This body holds the blades that dry the floor behind a scrubbing robot. Datum: the floor under its swing axis; millimetres.

- Blades: two, 3 thick, tops 44 up, on inside radii 909.4 and 943.6 about a point 811 ahead, 16.3° each way. The lowest 14 must bend freely.
- A core between them is pulled up by six M5 screws from above, at ±64, ±91 and ±125, and 120, 118 and 104 behind.
- A 4.8 plate lies on top, 47 up, under the inner four screws' heads.
- Suction hose: 25 bore, level, from ahead, 52 up, ending about 95 behind.
- Wall rollers: pins for M4 screws at ±284, 73 behind, tops 44 up and 7.1 across. The rollers stand 5 to 43.5 up and are widest at the foot.
- Support wheel: fork for M4 screws at ±15, 156 behind, top 32 up, under 3.2 of shims.

A snag pulls 350 N at one roller. Wet, with cleaning agents. 2,000 a year.

A curved channel, open below, holds core and blades and is the suction chamber as well. Hose spigot, roller ears and wheel bosses all belong on it, so one moulding replaces an assembly. Slides form the spigot and the ends under the ears. The core pins of the ears' sockets draw down before the end slides move out.

Glass-filled nylon gives the stiffness. The snag bends the bar about the outer plate screw: 350 N × (284 − 91) mm = 68 N m. Two walls of 3 × 30 mm under a 44 × 3 mm roof have about 4,400 mm³, so the stress is about 15 MPa.

The snag also sizes the roller ears. It pulls at the roller's wide foot, 38 mm under the ear: 350 N × 38 mm = 13.3 N m. A pin that only seats against the ear, on a ring of 7.1 mm round a 4.5 mm hole, has 29.5 mm³ there and would press on the nylon with about 450 MPa; wet, that bears about 100. So each ear has a boss 18 mm across and 20 mm high, with a socket 16 mm deep. On a pin 7.9 mm thick the pressure is then about 51 MPa: 350 / (7.9 × 16) + 6 × 350 × (38 + 8) / (7.9 × 16²). The pin's designer is asked for a pin 16 mm longer, with its top 60 mm up instead of 44. The pin itself bends with about 275 MPa, so it must be turned from cold-drawn stainless bar. An M4 × 12 screw from the boss's top reaches 8 mm into it.

Two 4 mm ribs, 13 mm apart, lead the twist from each boss onto the roof. Each takes 13.3 N m / 13 mm = 1,020 N. Even if only the end wall holds it, 17 mm from the boss, it bends with 17.3 N m; rib and half the ear have about 275 mm³ at the boss, so the stress is about 63 MPa. Over the roof the ribs slope down steeply, to clear the robot's skirt when the bar is raised and tilts.

The walls stop 14 mm over the floor to free the blades. The end walls go on down, to 5 mm, and close the chamber. The spigot grows from 24.9 mm at its tip to 25.3 mm at the front wall, where the hose stops, so the hose tightens as it is pushed on.

A pointed hood at the rear covers the support wheel, whose bosses end 35.2 mm up to leave room for the shims. Bosses under the outer two screws rise level with the plate's top, so one screw length serves all six.

CAD program (FreeCAD, mm):

```python
"""Squeegee bar."""

import math
import FreeCAD as App
import Part
from FreeCAD import Vector

SIDES = (-1, 1)
YOKE_T = 4.76
WALL = 3
CLEAR = {3: 3.4, 4: 4.5, 5: 5.5, 6: 6.6, 10: 10.5}  # clearance holes, ISO 273


def mirrored(*points):
    """Each point on the left, then on the right."""
    return [(side * p[0], *p[1:]) for p in points for side in SIDES]


LINK, LIFT = 90, 30
LINK_TILT = math.degrees(math.asin(LIFT / 2 / LINK))
LINK_REACH = LINK * math.cos(math.radians(LINK_TILT))
TOWERS = {"deck": 21, "squeegee": -108}
CARRIERS = {name: y - LINK_REACH for name, y in TOWERS.items()}
CARRIER_BACK = 16
TUBE_D = 22.225
SWING_Y = CARRIERS["squeegee"] - CARRIER_BACK - TUBE_D / 2
BAR_R, BAR_W, BAR_REAR, BAR_Z, BAR_TOP, BAR_SPAN = 950, 44, -363, 5, 47, 16.6
BAR_CENTRE = BAR_REAR + BAR_R - SWING_Y
BAR_MID = BAR_R - BAR_W / 2
NOSE_Y, NOSE_HALF = -406 - SWING_Y, 66
BLADE_SPAN = 16.3
BLADE_FREE, BLADE_SINK = 14, 2  # in work the blades lay over, and the bar sinks onto its wheel
EAR_TOP = BAR_TOP + 1.5
SOCKET_TOP = BAR_TOP - WALL + 16  # so deep a socket bears a snag at the roller's foot
BOSS_TOP = SOCKET_TOP + 4
SPIGOT_Z, SPIGOT_Y = 52, -298 - SWING_Y
SUPPORT_Y = -380 - SWING_Y
SUPPORT_H = 30 + BLADE_SINK
SUPPORT_EARS = mirrored((15, 0))
SHIMS, SHIM_T = 4, 0.8  # over each ear of the wheel's fork; as the blades wear, they are moved under the screws' heads
SUPPORT_SEAT = SUPPORT_H + SHIMS * SHIM_T
YOKE_TOP = BAR_TOP + YOKE_T


def on_bar(x, radius):
    """The place on the squeegee's arc of that radius, x from the middle."""
    return x, BAR_CENTRE - math.sqrt(radius**2 - x**2)


END_ROLLERS = mirrored(on_bar(284, BAR_MID))
BAR_SCREWS = mirrored(on_bar(64, BAR_MID + 5), on_bar(91, BAR_MID + 5), on_bar(125, BAR_MID - 5))


def oblong(w, h, r, x, y, z):
    """The outline of a rounded rectangle about a point."""
    u, v = w / 2 - r, h / 2 - r
    centres = [(u, v), (-u, v), (-u, -v), (u, -v)]
    arcs = [
        Part.makeCircle(r, Vector(x + cx, y + cy, z), Vector(0, 0, 1), 90 * i, 90 * (i + 1))
        for i, (cx, cy) in enumerate(centres)
    ]
    edges = []
    for i, arc in enumerate(arcs):
        following = arcs[(i + 1) % 4]
        edges += [arc, Part.makeLine(arc.Vertexes[-1].Point, following.Vertexes[0].Point)]
    return Part.Wire(edges)


def rounds(d, start, end, points, to=None):
    """Upright cylinders; with "to", cones that end in that diameter."""
    if to:
        return [Part.makeCone(d / 2, to / 2, end - start, Vector(x, y, start)) for x, y in points]
    return [Part.makeCylinder(d / 2, end - start, Vector(x, y, start)) for x, y in points]


def pad(size, start, end, point, draft):
    """A rounded rectangle (width, height, radius) that narrows from start to end by the draft."""
    w, h, r = size
    less = abs(end - start) * math.tan(math.radians(draft))
    return Part.makeLoft([
        oblong(w, h, r, *point, start),
        oblong(w - 2 * less, h - 2 * less, max(r - less, 0.5), *point, end),
    ], True, True)


def arc_band(inner, outer, span, z):
    """A stretch of the squeegee's arc in plan."""
    def at(radius, angle):
        a = math.radians(angle)
        return Vector(radius * math.sin(a), BAR_CENTRE - radius * math.cos(a), z)
    return Part.Wire([
        Part.Arc(at(outer, -span), at(outer, 0), at(outer, span)).toShape(),
        Part.makeLine(at(outer, span), at(inner, span)),
        Part.Arc(at(inner, span), at(inner, 0), at(inner, -span)).toShape(),
        Part.makeLine(at(inner, -span), at(outer, -span)),
    ])


def arc_bar(wall, low, high):
    """The bar's drafted body, less a wall all round."""
    insets = [(z, wall + (z - BAR_Z) * math.tan(math.radians(1))) for z in (low, high)]
    return Part.makeLoft([
        arc_band(BAR_R - BAR_W + d, BAR_R - d, BAR_SPAN - math.degrees(d / BAR_MID), z)
        for z, d in insets
    ], True, True)


def bar_nose(wall):
    """The pointed hood over the support wheel."""
    def section(z, d):
        root = BAR_REAR - SWING_Y + 6
        half, tip, radius = NOSE_HALF + 6 - 1.7 * d, NOSE_Y - 8 + 1.25 * d, 34 - d
        # the rounded tip touches both flanks
        angle = math.atan2(half, root - tip)
        flank = radius / math.tan(angle)
        x, y = flank * math.sin(angle), tip + flank * math.cos(angle)
        left, right = Vector(-half, root, z), Vector(half, root, z)
        crown = Vector(0, tip + radius / math.sin(angle) - radius, z)
        return Part.Wire([
            Part.makeLine(left, Vector(-x, y, z)),
            Part.Arc(Vector(-x, y, z), crown, Vector(x, y, z)).toShape(),
            Part.makeLine(Vector(x, y, z), right),
            Part.makeLine(right, left),
        ])
    nose = Part.makeLoft([section(BAR_Z - bool(wall), wall), section(BAR_TOP - wall, wall + 1.2)], True, True)
    if wall:
        nose = nose.cut(Part.makeLoft([
            arc_band(BAR_MID, BAR_R - WALL + wall + d, BAR_SPAN, z)
            for z, d in ((0, -0.6), (BAR_TOP, 0))
        ], True, True))
    return nose


THROAT = (0, BAR_CENTRE - BAR_MID)
THROAT_CORE = ((18.6, 19, 3), BAR_TOP - 4, SPIGOT_Z, THROAT, 2)


def spigot_cone(d, to, start, end):
    """A cone along the spigot's axis, from the front to the rear."""
    return Part.makeCone(d / 2, to / 2, start - end, Vector(0, start, SPIGOT_Z), Vector(0, -1, 0))


def blade_room():
    """Frees the blades' lower edges; the end walls stay, and shut the chamber."""
    return Part.makeLoft([
        arc_band(BAR_R - BAR_W - 8 - d, BAR_R + 7 + d, BLADE_SPAN + math.degrees(d / BAR_MID), z)
        for z, d in ((0, 1.5), (BLADE_FREE, 0.5))
    ], True, True)


def ear_rib(x, y):
    """Leads a snag's twist from the roller's boss onto the roof; its slope clears the robot's skirt when the bar is raised."""
    def section(inward, top):
        low = BAR_TOP - 1
        half = 2 - (top - low) * math.tan(math.radians(1))
        at = x - math.copysign(inward, x)
        corners = [(y - 2, low), (y + 2, low), (y + half, top), (y - half, top), (y - 2, low)]
        return Part.makePolygon([Vector(at, v, z) for v, z in corners])
    return Part.makeLoft([section(0, BOSS_TOP - 1), section(20, BOSS_TOP - 1), section(34, BAR_TOP - 0.5)], True, True)


bosses = [(x, SUPPORT_Y) for x, _ in SUPPORT_EARS]

part = arc_bar(0, BAR_Z, BAR_TOP).fuse(bar_nose(0)).removeSplitter()
rim = [e for e in part.Edges if e.CenterOfMass.z > BAR_TOP - 0.01 and abs(e.CenterOfMass.x) < 200]
part = part.makeFillet(2.5, rim)

for x, y in END_ROLLERS:
    part = part.fuse(pad((42, 22, 10), BAR_TOP - WALL, EAR_TOP, (x - math.copysign(13, x), y), 2))
    for side in SIDES:
        part = part.fuse(ear_rib(x, y + side * 6.5))
part = part.fuse(rounds(18, BAR_TOP - WALL, BOSS_TOP, END_ROLLERS, to=17))
part = part.fuse(spigot_cone(24.9, 26, SPIGOT_Y, THROAT[1] - 12))  # for a hose of 25 bore
part = part.removeSplitter()

part = part.cut(arc_bar(WALL, BAR_Z - 1, BAR_TOP - WALL))
part = part.cut(bar_nose(WALL))
part = part.cut(blade_room())
part = part.cut(spigot_cone(21, 19.8, SPIGOT_Y + 1, THROAT[1] - 9))
part = part.cut(pad(*THROAT_CORE))

part = part.fuse(rounds(9.4, SUPPORT_SEAT, BAR_TOP - 2, bosses, to=9.8))
part = part.cut(rounds(5, SUPPORT_SEAT, BAR_TOP - WALL, bosses))
part = part.fuse(rounds(12, BAR_TOP - 1, YOKE_TOP, BAR_SCREWS[4:], to=11.6))  # the outer thumb screws hold only the core
part = part.cut(rounds(6, BAR_TOP - WALL, YOKE_TOP, BAR_SCREWS))
part = part.cut(rounds(8.1, BAR_TOP - WALL, SOCKET_TOP, END_ROLLERS, to=7.95))  # for a pin of 7.9
part = part.cut(rounds(CLEAR[4], BAR_TOP - WALL, BOSS_TOP, END_ROLLERS))

result = part.removeSplitter()
Part.show(result)
```
